A robot's battery pack, 56 mm wide, 86 long, 38 high and 310 g, must stay put on its deck when the robot runs into something at 0.9 m/s and stops within 5 mm, which throws the pack forward with about 25 N. From the outer face of the frame's side rail, the front of the pack and the top of the deck, the pack lies 4 to 60 mm in, an M5 deck screw is available 71 mm in and 25 mm back, and the rail has an M5 nut slot along its outer face, 13 mm down. The pack's leads leave its top 40 mm back, a 25 mm cable grommet stands 2 mm high at 66 mm in and 97 mm back, and one holder is needed a year.

The pack mostly wants to go forward, so its front end sits in a hood with a closed end wall. That wall is 2.5 mm thick; taken as a beam 57 mm wide, 25 N bends it to about 4 MPa. The hood covers only the first 19 mm of the pack and leaves the leads free. Its roof is 40 mm above the deck, which leaves 2 mm for a squeezed foam pad.

One leg reaches down to the rail's slot and a foot takes the deck screw, so the hood is held on both sides. A fence 10 mm high runs along the inner side and round the rear corner, cut away underneath for the grommet. It is printed in PETG on its end wall, so that an upward pull on the hood runs along the layers. The fence's return round the rear corner then juts out 22 mm in the air and needs a support 87 mm high, which stands on the inside of the end wall.

The model, in CadQuery:

```python
"""Battery strap: a hood over the pack's front end, from the deck to the right rail's outer slot, and a fence round its rear corner.

The rail's outer face is x = 200, the front of the pack y = -70 and the top of the deck z = 100; x points outward, y forward.
"""

import cadquery as cq

CLEAR = {2.2: 2.4, 2.5: 2.9, 2.9: 3.3, 3: 3.4, 3.5: 3.9, 4: 4.5, 5: 5.5}  # clearance hole by screw size
PROFILE = 20
FRAME, FRAME_Z = 400, 87
FRAME_TOP, FRAME_UNDER = FRAME_Z + PROFILE / 2, FRAME_Z - PROFILE / 2
CROSS_Y = 95
DECK_T = 3
DECK_SCREW_X = 129
DECK_TOP = FRAME_TOP + DECK_T
DECK_PORTS = [(134, -167), (140, 155), (0, 140)]
GROMMET_D = 25
GROMMET_LIP = 2
BATTERY = (56, 86, 38)
BATTERY_AT = (168, -113)
STRAP_FRONT, STRAP_W, STRAP_T, STRAP_SEAT, STRAP_FOOT_T, STRAP_FENCE, STRAP_PLAY = -67, 22, 3, 5, 4, 10, 0.5
STRAP_FOOT_X, STRAP_SCREW_Y = DECK_SCREW_X, STRAP_FRONT - STRAP_W / 2
FOAM_SQUEEZED = 2


def block(x, y, z):
    return cq.Workplane("XY", origin=(x[0], y[0], z[0])).box(x[1] - x[0], y[1] - y[0], z[1] - z[0], centered=False)


STRAP_ROOF = DECK_TOP + BATTERY[2] + FOAM_SQUEEZED

(left, right), (rear, front) = ((at - size / 2 - STRAP_PLAY, at + size / 2 + STRAP_PLAY) for at, size in zip(BATTERY_AT, BATTERY))
seat, hood, fence = (FRAME / 2, FRAME / 2 + STRAP_SEAT), (STRAP_FRONT - STRAP_W, STRAP_FRONT), (DECK_TOP, DECK_TOP + STRAP_FENCE)

grommet = cq.Workplane("XY", origin=(*DECK_PORTS[0], DECK_TOP)).circle(GROMMET_D / 2 + 1).extrude(GROMMET_LIP + STRAP_PLAY)
deck_screw = cq.Workplane("XY", origin=(STRAP_FOOT_X, -CROSS_Y, DECK_TOP)).circle(CLEAR[5] / 2).extrude(STRAP_FOOT_T)
rail_screw = cq.Workplane("YZ", origin=(seat[0], STRAP_SCREW_Y, FRAME_Z)).circle(CLEAR[5] / 2).extrude(STRAP_SEAT)

strap = (
    block((left - STRAP_T, seat[1]), hood, (DECK_TOP, STRAP_ROOF + STRAP_T))
    .edges("|Y and >Z")
    .fillet(4)
    .cut(block((left, right), (rear, front), (DECK_TOP, STRAP_ROOF)))
    .union(block(seat, hood, (FRAME_UNDER + 2, DECK_TOP)))
    .union(block((STRAP_FOOT_X - 7, left), (BATTERY_AT[1], STRAP_FRONT), (DECK_TOP, DECK_TOP + STRAP_FOOT_T)))
    .union(block((left - STRAP_T, left), (rear, STRAP_FRONT), fence))
    .union(block((left - STRAP_T, left + STRAP_W), (rear - STRAP_T, rear), fence))
    .cut(grommet)
    .cut(deck_screw)
    .cut(rail_screw)
)

result = strap
```
